- Carries one pole of a slide-in battery pack to a drone's circuit board: 10 A at full throttle, about 7 A in hover.
- Datum: the board's underside, with depths measured down from it. The board is 0.8 mm thick and has two plated holes of 1.1 mm, 2.3 mm apart.
- A fixed plastic wall, 0.25 mm in front of the holes' centres, begins 11.5 mm down and runs to the bottom of the lane.
- The pack arrives from behind, square to that wall, and stops with its gilded pad 4.1 mm from it. The pad shows through a window 5.4 mm wide, 13 to 21.2 mm down.
- Room: a lane 5.7 mm wide, closed 24.5 mm down.
- Wanted: at least 1.5 N on the pad, kept up through vibration and many pack changes.
- Two per craft, 400,000 a year.

The pad lies far below the board and only 4.1 mm from the wall, which suits a hairpin: a long back leg down the wall, a turn at the bottom, and a leaf that rises to the pad. It is stamped from 0.3 mm phosphor bronze, which springs well and solders, then nickel and gold plated to match the pad.

Two tines of 0.9 mm enter the board, and the edge between them sets the height. The back leg is 3.2 mm wide and grows to 5 at the turn, where bending is greatest. The leaf's tip curves away, so the pack meets a rounded crown 15 mm down.

A slit splits the leaf into two fingers, so one can keep contact if the other lifts. The shape shown is the pressed one; it is formed 11° further open. The pack so pushes the crown back by 1.5 mm, and the leaf, the turn and the lower back leg together give about 0.5 mm per newton, so I expect about 3 N, to be measured.

Some 35 mm of about 1 mm² has 4 milliohms, so 10 A loses 0.4 W.

The part in CadQuery (millimetres):

```python
"""Battery contact. A hairpin that hangs by two tines from the circuit board.

Drawn lying down: y runs downward from the tips of the tines, with the board's underside at y = 1.3, and z runs from the wall toward the pack.
"""

import math
import cadquery as cq

CONTACT_T = 0.3
CONTACT_R = 0.6
CONTACT_W, CONTACT_TAPER, CONTACT_SLIT = (3.2, 5), (17.5, 23.9), (0.6, 4.5)  # widths, and how far below the top they hold; the slit between the fingers
CONTACT_LEGS = (24.6, 0.3, 8.45, 1.2)
CONTACT_BENDS = (90, 77, 35)
TINE_W = 0.9
TINE_L = 1.3


def polar(r, angle, centre=(0, 0)):
    return centre[0] + r * math.cos(math.radians(angle)), centre[1] + r * math.sin(math.radians(angle))


here, heading, inner, outer = (0, 0), 0, [(0, CONTACT_T)], [(0, 0)]
for leg, bend in zip(CONTACT_LEGS, (*CONTACT_BENDS, 0)):
    here = polar(leg, heading, here)
    centre = polar(CONTACT_R + CONTACT_T, heading + 90, here)
    for run, r in ((inner, CONTACT_R), (outer, CONTACT_R + CONTACT_T)):
        run += [polar(r, heading - 90 + bend * f, centre) for f in ((0, 0.5, 1) if bend else (0,))]
    here, heading = outer[-1], heading + bend

profile = cq.Workplane("YZ").moveTo(*outer[0])
for k in (1, 4, 7):
    profile = profile.lineTo(*outer[k]).threePointArc(outer[k + 1], outer[k + 2])
profile = profile.lineTo(*outer[-1]).lineTo(*inner[-1])
for k in (9, 6, 3):
    profile = profile.lineTo(*inner[k]).threePointArc(inner[k - 1], inner[k - 2])
contact = profile.lineTo(*inner[0]).close().extrude(CONTACT_W[1], both=True)

half = [
    (CONTACT_W[0] / 2 - TINE_W, TINE_L),
    (CONTACT_W[0] / 2 - TINE_W, -1),
    (CONTACT_W[0] / 2, -1),
    *((w / 2, y) for w, y in zip(CONTACT_W, CONTACT_TAPER)),
    (CONTACT_W[1] / 2, 30),
]
outline = (
    cq.Workplane("XY", origin=(0, 0, -1))
    .polyline([*half, *((-x, y) for x, y in half[::-1])])
    .close()
    .extrude(8)
)

slit_end, fall = outer[-4], sum(CONTACT_BENDS[:2])  # from the crown's bend back along the leaf
slit = (
    cq.Workplane(cq.Plane(origin=(0, *slit_end), xDir=(1, 0, 0), normal=(0, *polar(1, fall + 90))))
    .slot2D(2 * CONTACT_SLIT[1], CONTACT_SLIT[0], 90)
    .extrude(1.4, both=True)
)

result = contact.intersect(outline).cut(slit)
```
